The cup turret's motor should only turn it, not hold it in line. Your part is the fixed pivot that takes the side load.

It stands on a 1.5 mm sheet, with the gearmotor hanging beneath. Heights are from the sheet's upper face. The motor's round boss, 12 mm across, comes through the sheet and stands 1.5 mm proud; its 6 mm shaft runs on upward into the column that is screwed to the turret's disc. The column has a 6.02 mm bore and is clamped to the shaft by a set screw. The motor has two M3 threads, each 15.5 mm from the axis and opposite one another. The turret's plastic disc starts at 3 mm. It has a recess of 42 mm bore whose roof is at 8 mm. The disc turns at 5 rpm.

Dry running, no grease near the cups. We need 300 a year.

The part has to be round inside and outside on one axis, so it is turned from 6061 bar. Its bore of 12.1 mm fits over the motor's boss. That centres the turret on the shaft without an exact hole in the sheet.

The outside is 41.8 mm, which leaves 0.1 mm all round in the plastic recess. At 6 mm high the pivot enters the recess by 3 mm and stays 2 mm under its roof. Button heads of M3 screws, 1.65 mm high, fit into that space.

Two 3.4 mm holes at 15.5 mm let the motor's own screws clamp pivot, sheet and motor together, so no other fixing is needed. A 0.5 mm chamfer on the top edge leads the disc on. The turned aluminium gives the plastic a smooth face to run on dry.

The pivot takes the side load only if the column floats on the shaft. Clamped, with its 6.02 mm bore, the column has only 0.01 mm all round, so the shaft holds the turret in line before the pivot's 0.1 mm is used up. The column's designer is therefore asked to bore it 6.8 mm and to drive it by a hardened pin of 2 x 16 mm pressed across the shaft, instead of the set screw. The pin's ends stand in two upright slots through the column, 3 mm wide and 5 mm high. That gives at least 0.4 mm of float all round; the recess, the boss and the column's M3 screws in their 3.4 mm holes can use up 0.1 + 0.05 + 0.2 = 0.35 mm. Round 2.8 mm holes would then leave the pin only 0.19 mm up and down, and it could end up carrying the turret; the slots leave it 1 mm. The pin's play lets the turret turn almost 4 degrees either way, so its stops are read on the disc, not on the motor. The pivot is drawn to suit this column.

CAD program (build123d, mm):

```python
"""Turret pivot."""

import math
from functools import cache
from build123d import *

CLEAR = {2: 2.4, 2.5: 2.9, 3: 3.4, 4: 4.5, 5: 5.5, 6: 6.6, 8: 9}
CUT = Mode.SUBTRACT


def outline(corners):
    """A flat face through corners (u, v) or (u, v, radius)."""
    points, ends, edges = [Vector(*c[:2]) for c in corners], [], []
    for k, (p, c) in enumerate(zip(points, corners)):
        if len(c) < 3 or not c[2]:
            ends.append((p, None, p))
            continue
        a, b = (points[k - 1] - p).normalized(), (points[(k + 1) % len(points)] - p).normalized()
        half = math.acos(a.dot(b)) / 2
        ends.append((p + a * (c[2] / math.tan(half)), p + (a + b).normalized() * (c[2] / math.sin(half) - c[2]), p + b * (c[2] / math.tan(half))))
    for (start, middle, end), following in zip(ends, ends[1:] + ends[:1]):
        if middle is not None:
            edges.append(Edge.make_three_point_arc(start, middle, end))
        if (following[0] - end).length > 1e-6:
            edges.append(Edge.make_line(end, following[0]))
    face = Face(Wire(edges))
    return face if face.normal_at().Z > 0 else -face


def on_z(z):
    return Plane.XY.offset(z)


def turned(profile, mode=Mode.ADD, at=Plane.XY):
    """Revolves corners (radius, z) about the plane's normal."""
    revolve(at.location * (Plane.XZ * outline(profile)), Axis(at.origin, at.z_dir), mode=mode)


def holes(plane, spots, d, depth):
    """Holes into the face on that plane, against its normal."""
    with Locations(*[plane.location * Pos(*s) for s in spots]):
        Cylinder(d / 2, depth, align=(Align.CENTER, Align.CENTER, Align.MAX), mode=CUT)


def circle(r, count, start=0):
    return [(r * math.cos(math.radians(start + k * 360 / count)), r * math.sin(math.radians(start + k * 360 / count))) for k in range(count)]


TURRET_MOTOR_SCREWS = circle(15.5, 2)
DISC_RECESS = (42, 5)
PIVOT_H = 6


@cache
def make_turret_pivot():
    """The turret's disc turns on it; the motor's shaft only drives if the column floats on the shaft"""
    r = DISC_RECESS[0] / 2 - 0.1
    with BuildPart() as p:
        turned([(6.05, 0), (r, 0), (r, PIVOT_H - 0.5), (r - 0.5, PIVOT_H), (6.05, PIVOT_H)])
        holes(on_z(PIVOT_H), TURRET_MOTOR_SCREWS, CLEAR[3], PIVOT_H)
    return p.part


result = make_turret_pivot()
```
